Two small clips hold down the back of a cabinet's solid wood top while letting it swell and shrink. Measure down from the top's underside, and forwards from the front face of the rail behind (mm).

- The rail has a groove 10 deep, from 14 to 24 down.
- The top is 16 thick. It has a 2.1 mm pilot, 13.5 deep, 25 in front of the rail.
- The screw is a countersunk wood screw, 3 x 35, with a 6 mm head.
- The top moves up to 2.2 towards or away from the rail; the clip moves with it and must neither jam nor let go.
- The clip must pull the top down firmly, even if sizes vary by a few tenths.
- There is free space for 60 in front of the rail and 40 below the top.
- It is fitted from inside the cabinet, with a screwdriver.
- 120 a year.

The clip works as a small lever. One end presses up on the top, the other hooks under the upper face of the rail's groove, and a screw between them pulls the top down.

I rout it from cherry offcuts, 30 wide and 45 long without its tongue. The tongue is 8 thick, so its upper face meets the groove 14 down. The shoulder stands 3 mm off the rail and the tongue is 10 long, so it enters by 7 and has 3 mm left ahead of it. The 2.2 mm of movement fits either way.

Only a heel, 8 long and 22 high, touches the top. The rest is 1 mm lower, so the screw always has something to draw against, even when the parts vary. The screw hole, 3.2 mm and countersunk from below, is 22 from the shoulder, in line with the pilot.

The model, in CadQuery:

```python
"""Button. It bears on its heel and its tongue alone, so that its screw draws the top down; it is drawn upside down: z = 0 is its underside, and its heel meets the top at z = -22; y = 0 is its shoulder, and y runs towards the rail."""

import cadquery as cq

FRAME_T = 22  # the clip's height at its heel
BUTTON_W = 30
BUTTON_L = 45
BUTTON_SCREW = 22
BUTTON_TONGUE, BUTTON_GROOVE, BUTTON_HEEL, BUTTON_NIP = 8, 10, 8, 1  # BUTTON_GROOVE: as deep as it is wide
SCREW_CLEAR = 3.2
SCREW_HEAD = 6

button = (
    cq.Workplane("YZ")
    .polyline(
        [
            (-BUTTON_L, 0),
            (BUTTON_GROOVE, 0),
            (BUTTON_GROOVE, -BUTTON_TONGUE),
            (0, -BUTTON_TONGUE),
            (0, BUTTON_NIP - FRAME_T),
            (BUTTON_HEEL - BUTTON_L, BUTTON_NIP - FRAME_T),
            (BUTTON_HEEL - BUTTON_L, -FRAME_T),
            (-BUTTON_L, -FRAME_T),
        ]
    )
    .close()
    .extrude(BUTTON_W / 2, both=True)
    .copyWorkplane(cq.Workplane("XY"))
    .pushPoints([(0, -BUTTON_SCREW)])
    .cskHole(SCREW_CLEAR, SCREW_HEAD, 90)
)

result = button
```
